Two of these plates, 30 mm apart, hang under a UAV's belly and hold its landing skid, tow hook and fuel valve; twelve are needed a year. Distances run aft from the front frame's inner face and down from the thrust line: the frames are 6 mm thick and 153 mm apart, each backed inside by a 2.3 mm plate, with slots from 262 to 286 mm down; the hook's 6 mm pivot is at 64 / 332 mm, the skid's four M6 bolts at 97, 126, 155 and 184 / 329 mm, the valve's two M4 screws at 84 / 260 and 288 mm, the belly's skin under the rear frame is 305 mm down, and the ground is 360 mm down. A tow ring of 7 mm wire enters from ahead at the pivot's height and pulls with up to 1,500 N, and a hard landing puts 8 kN on the pair.

Everything here lies in one plane, so the cheek is a flat profile, laser cut from 4.76 mm 6061-T6. Only the two M4 threads for the valve need a second step.

A tab at each end passes through its frame and ends flush with the far face. Landing loads therefore bear on the frames and their plates and don't rely on glue. The skid sits near the rear frame, so each rear tab can take some 4 kN, and shear is 4,000/(24 x 4.76) = 35 MPa.

The ring's slot is 8 mm high, open to the front, and ends 15 mm ahead of the pivot. Each cheek takes 750 N of tow at the pivot: 26 MPa over 6 x 4.76 mm.

The lower edge is 348 mm down, so the skid can wear by 12 mm before metal meets the ground. A tail runs back under the rear frame to reach the last two bolts.

CAD program (FreeCAD, mm):

```python
"""Skid cheek, flat about z = 0. x runs aft from the UAV's nose, with the front frame's inner face at x = 1141; y runs up from the thrust line."""

import FreeCAD as App
import Part
from FreeCAD import Vector

CLEAR = {3: 3.4, 4: 4.5, 5: 5.5, 6: 6.6, 8: 9}
BOND = 0.12  # glue line, in toughened epoxy
FRAME = 6
POST = 18
POST_Y = (1150, 1285)
GUSSET = 2.28
BAY_Y = (POST_Y[0] - POST / 2 - FRAME / 2, POST_Y[1] + POST / 2 + FRAME / 2)
CHEEK = 4.76
CHEEK_Z = (-252, -348)
CHEEK_TAB = (-262, -286)
CHEEK_TAIL, RING_SLOT = ((1305, CHEEK_Z[1]), (1338, -336), (1338, -308)), (1166, 1190, 8)  # the slot's mouth, end and height
SKID_BOLTS = [(1238 + 29 * k, -329) for k in range(4)]
HOOK_AT = (1205, -332)
HOOK_PIN_D = 6
BAY_FRONT, BAY_BACK = BAY_Y[0] + FRAME / 2, BAY_Y[1] - FRAME / 2
VALVE_AT = (1225, -274)
VALVE_SCREWS = 28


def through(points, d, thickness):
    """Holes through a plate that lies about z = 0."""
    return [Part.makeCylinder(d / 2, thickness + 2, Vector(x, y, -thickness / 2 - 1)) for x, y in points]


def cheek_bores():
    """For the fuel valve."""
    return through([(VALVE_AT[0], VALVE_AT[1] + way * VALVE_SCREWS / 2) for way in (-1, 1)], 4, CHEEK)  # tap through


(top, bottom), (tab_top, tab_bottom), (mouth, end, height) = CHEEK_Z, CHEEK_TAB, RING_SLOT
front, back, line = BAY_FRONT + GUSSET + 2 * BOND, BAY_BACK - GUSSET - 2 * BOND, HOOK_AT[1]
tab_front, tab_back = BAY_FRONT - FRAME, BAY_BACK + FRAME

outline = [
    (front, top), (front, tab_top), (tab_front, tab_top), (tab_front, tab_bottom), (front, tab_bottom),
    (front, line + 16), (mouth, line + 8), (mouth, line - 10), (mouth + 8, bottom),
    *CHEEK_TAIL,
    (back, CHEEK_TAIL[-1][1]), (back, tab_bottom), (tab_back, tab_bottom), (tab_back, tab_top), (back, tab_top), (back, top),
]
points = [Vector(x, y, -CHEEK / 2) for x, y in outline]
cheek = Part.Face(Part.makePolygon(points + points[:1])).extrude(Vector(0, 0, CHEEK))

r = height / 2
z = -CHEEK / 2 - 1
sides = Part.makePolygon([
    Vector(end - r, line + r, z),
    Vector(mouth - height, line + r, z),
    Vector(mouth - height, line - r, z),
    Vector(end - r, line - r, z),
])
round_end = Part.Arc(Vector(end - r, line - r, z), Vector(end, line, z), Vector(end - r, line + r, z)).toShape()
slot = Part.Face(Part.Wire(sides.Edges + [round_end])).extrude(Vector(0, 0, CHEEK + 2))

cutters = [slot]
cutters += through(SKID_BOLTS, CLEAR[6], CHEEK)
cutters += through([HOOK_AT], HOOK_PIN_D + 0.2, CHEEK)
cutters += cheek_bores()

result = cheek.cut(cutters)
Part.show(result)
```
